Eleven of these carry cartons in a robot's gripper, so 4,400 are needed a year. Each hangs from the rear face of an upright steel plate, 6 mm thick, which has two 6.6 mm holes, 72 mm apart in height. The plate ends 14 mm below the lower hole. The part passes under that edge and forward between conveyor rollers with 50 mm gaps. Its carrying face lies 123.5 mm below the upper hole. Cartons 240 mm deep begin 44 mm in front of the plate's rear face. The worst case is a single 25 kg carton, centred over three fingers and clamped from above with 1,500 N at 170 mm from that face. When the fingers withdraw, the carton drops by their thickness, and 30 mm is the limit. The carrying face rubs along cardboard at every cycle.

One carton puts (1,500 + 245) / 3 = 582 N on each finger. Taken to the middle of the upright leg, 177 mm away, that is 103 N m.

Flat bar of 20 x 15 mm answers both limits. Its 20 mm width leaves 15 mm on each side between the rollers, and its 15 mm thickness is half the permitted drop. The weakest section is the leg at the lower screw, where a 6 mm thread leaves 14 mm of width: 103,000 / (14 x 15² / 6) = 196 MPa. S355 bears that; S235 would come close to its yield.

One bend of 24.5 mm inside radius makes the L, with no weld in the corner. Cold, S355 of 15 mm is sure to bend without cracks only round an inside radius of about 36 mm, so normalised bar is bent at about 900 °C. The finger reaches 264 mm in front of the plate's rear face and so supports 220 of the carton's 240 mm. The two M6 threads go right through the leg, so no nuts are needed. Tumbling takes off the burrs, and zinc protects the rubbing face.

CAD program (CadQuery, mm):

```python
"""Finger.

The origin is the middle of the leg's top end, 9 mm above the upper hole and 7.5 mm behind the plate's rear face.
z points up, and the finger reaches forward along -y.
"""

import cadquery as cq

FINGER_BOLT_ZS = (-284, -356)
FINGER_W, FINGER_T, FINGER_R, FINGER_TOP, FINGER_DROP, FINGER_REACH = 20, 15, 32, -275, 108, 240
SCREW_D = 6

t, low = FINGER_T / 2, -FINGER_DROP - FINGER_R

finger = (
    cq.Workplane("YZ")
    .moveTo(t, 0)
    .lineTo(-t, 0)
    .lineTo(-t, -FINGER_DROP)
    .tangentArcPoint((-FINGER_R, low + t), relative=False)
    .lineTo(-FINGER_R - FINGER_REACH, low + t)
    .lineTo(-FINGER_R - FINGER_REACH, low - t)
    .lineTo(-FINGER_R, low - t)
    .tangentArcPoint((t, -FINGER_DROP), relative=False)
    .close()
    .extrude(FINGER_W / 2, both=True)
)

screws = (
    cq.Workplane("XZ")
    .pushPoints([(0, z - FINGER_TOP) for z in FINGER_BOLT_ZS])
    .circle(SCREW_D / 2)
    .extrude(FINGER_T, both=True)
)

result = finger.cut(screws)
```
